Inside the front edge of a robot's thin torso shell, something must tie the shell to the frame and hold the removable chest panel. Measure from the panel's front face, the robot's centreline, and the lower end of the panel's flat part. The panel is 3 mm thick. On its back it carries steel discs, 16 mm across and 1.5 mm thick, 116 mm from the centreline at 20 and 250 mm up; magnets of 12 x 3 mm should grip them, and the panel should find its place by itself. The frame's face is 17.5 mm back, with M4 threads 116 mm out at 38 and 230 mm up. The shell's inner wall is curved both ways, some 135 mm out, and gets bonded to your part. The chest screen ends 90 mm out. 200 a year for this side.

The side that is bonded has to follow a double curve, and the other faces need stepped pockets. At 200 a year, printing in PA12 does both without a tool.

The rail is 254 mm long and fills the depth from 3.5 mm behind the panel's face back to the frame, 14 mm. It starts 105 mm out, clear of the screen. On the shell side it stops 0.15 mm short of the wall, for adhesive. Between the ends it is hollowed to an angle with 2 mm walls, one against the shell and one on the frame. The ends stay solid, because screws and magnets sit there.

The M4 screws sink 6.5 mm. Each magnet lies in a 12.2 mm pocket under a wider recess, 16.6 mm across and 1.3 mm deep. It is glued in, since with 0.2 mm of play it would otherwise come away with the panel. The panel's disc drops into that recess, so it locates the panel within 0.3 mm while the magnet pulls.

The part in CadQuery (millimetres):

```python
"""Left front rail."""

import math
import cadquery as cq

WALL = 3
PRINT_WALL = 2
BOND = 0.15  # adhesive between a shell and what is bonded to it
MID_Y = 10  # the widest line of every section
OVAL = 0.2  # share of an ellipse in each section, which crowns its four sides
COLUMN = [(535, 146, -146, 152, 5.4, 5.2), (605, 145, -141, 151, 5.4, 5.4),
          (700, 144, -134, 151, 5.6, 5.4), (965, 137, -114, 151, 5.6, 5.4), (1200, 128, -98, 150, 5.6, 5.4)]
CHEST_LEAN, CHEST_T = 7, 3
CHEST_Y, CHEST_Z = -80, 656  # where the flat chest runs into the curved ledge
SCREEN = (180, 300, 13)
SCREEN_GAP = 1.5
SCREEN_BACK = CHEST_T + SCREEN_GAP + SCREEN[2]
FLANGE_X = 116
RAIL_UP = (8, 262)
RAIL_SCREWS_UP = (38, 230)
RAIL_SINK = 6.5
RAIL_X, RAIL_FACE = 105, CHEST_T + 0.5
MAGNET, KEEPER, MAGNETS_UP = (12, 3), (16, 1.5), (20, 250)  # they hold the chest panel, which comes off with a suction cup


def sin(degrees):
    return math.sin(math.radians(degrees))


def cos(degrees):
    return math.cos(math.radians(degrees))


def row_at(rows, at):
    """The row between the given ones, on curves that never overshoot them."""
    k = sum(r[0] <= at for r in rows) - 1
    rate = lambda i: [(v - u) / (rows[i + 1][0] - rows[i][0]) for u, v in zip(rows[i], rows[i + 1])]
    slope = lambda i: [2 * p * q / (p + q) if p * q > 0 else 0 for p, q in zip(rate(i - 1), rate(i))]
    h = rows[k + 1][0] - rows[k][0]
    t = (at - rows[k][0]) / h
    return [(1 + 2 * t) * (1 - t) ** 2 * a + t * (1 - t) ** 2 * h * p + t * t * (3 - 2 * t) * b + t * t * (t - 1) * h * q
            for a, b, p, q in zip(rows[k], rows[k + 1], slope(k), slope(k + 1))][1:]


def outline(z, count=480):
    """The right half of the column's section at z, from the middle of the front to the middle of the back."""
    half, front, back, n_front, n_back = row_at(COLUMN, z)
    points = []
    for k in range(count + 1):
        s, c = sin(180 * k / count), -cos(180 * k / count)
        depth, n = (MID_Y - front, n_front) if c < 0 else (back - MID_Y, n_back)
        r = OVAL + (1 - OVAL) * (abs(s) ** n + abs(c) ** n) ** (-1 / n)
        points.append((half * r * s, MID_Y + depth * r * c))
    return points


def inset_outline(z, inset):
    """The outline behind a wall, whose slope widens it in plan."""
    here, found = outline(z), []
    line = [(-here[1][0], here[1][1]), *here, (-here[-2][0], here[-2][1])]
    for (x0, y0), (x, y), (x1, y1), (xa, ya) in zip(line, here, line[2:], outline(z + 0.1)):
        length = math.hypot(x1 - x0, y1 - y0)
        nx, ny = (y1 - y0) / length, (x0 - x1) / length
        way = inset * math.hypot(1, ((xa - x) * nx + (ya - y) * ny) / 0.1)
        found.append((x - nx * way, y - ny * way))
    return found


def skin_at(z, y, inset=0):
    """The x of the column's right side at height z and that y."""
    line = inset_outline(z, inset)
    (xa, ya), (xb, yb) = next((a, b) for a, b in zip(line, line[1:]) if b[1] >= y)
    return xa + (xb - xa) * (y - ya) / (yb - ya)


def chest_point(up, behind=0):
    """y, z of the place so far up the flat chest from the ledge's curve and so far behind its face."""
    return (CHEST_Y + up * sin(CHEST_LEAN) + behind * cos(CHEST_LEAN), CHEST_Z + up * cos(CHEST_LEAN) - behind * sin(CHEST_LEAN))


KEEPER_BACK = CHEST_T + KEEPER[1]


def make_left_front_rail():
    """An angle with solid ends that is bonded inside the front edge of a torso half; drawn on the chest's plane."""
    def bar(start, end, wall=0):
        inner, depths, sections = RAIL_X - bool(wall), (RAIL_FACE - bool(wall), SCREEN_BACK - wall), []
        for up in (start + (end - start) * k / 5 for k in range(6)):
            outer = []
            for behind in depths:
                y, z = chest_point(up, behind)
                outer.append(cq.Vector(skin_at(z, y, WALL + BOND + wall), up, -behind))
            points = [cq.Vector(inner, up, -depths[0]), *outer, cq.Vector(inner, up, -depths[1])]
            sections.append(cq.Wire.makePolygon(points, close=True))
        return cq.Workplane(obj=cq.Solid.makeLoft(sections, True))

    return (
        bar(*RAIL_UP)
        .cut(bar(RAIL_SCREWS_UP[0] + 8, RAIL_SCREWS_UP[1] - 8, PRINT_WALL))
        .copyWorkplane(cq.Workplane("XY", origin=(0, 0, -RAIL_FACE)))
        .pushPoints([(FLANGE_X, up) for up in RAIL_SCREWS_UP])
        .cboreHole(2 * 2.25, 2 * 4.2, RAIL_SINK)
        # the keeper's recess locates the chest panel
        .pushPoints([(FLANGE_X, up) for up in MAGNETS_UP])
        .cboreHole(MAGNET[0] + 0.2, KEEPER[0] + 0.6, KEEPER_BACK - RAIL_FACE + 0.3, KEEPER_BACK + MAGNET[1] - RAIL_FACE)
    )


result = make_left_front_rail()
```
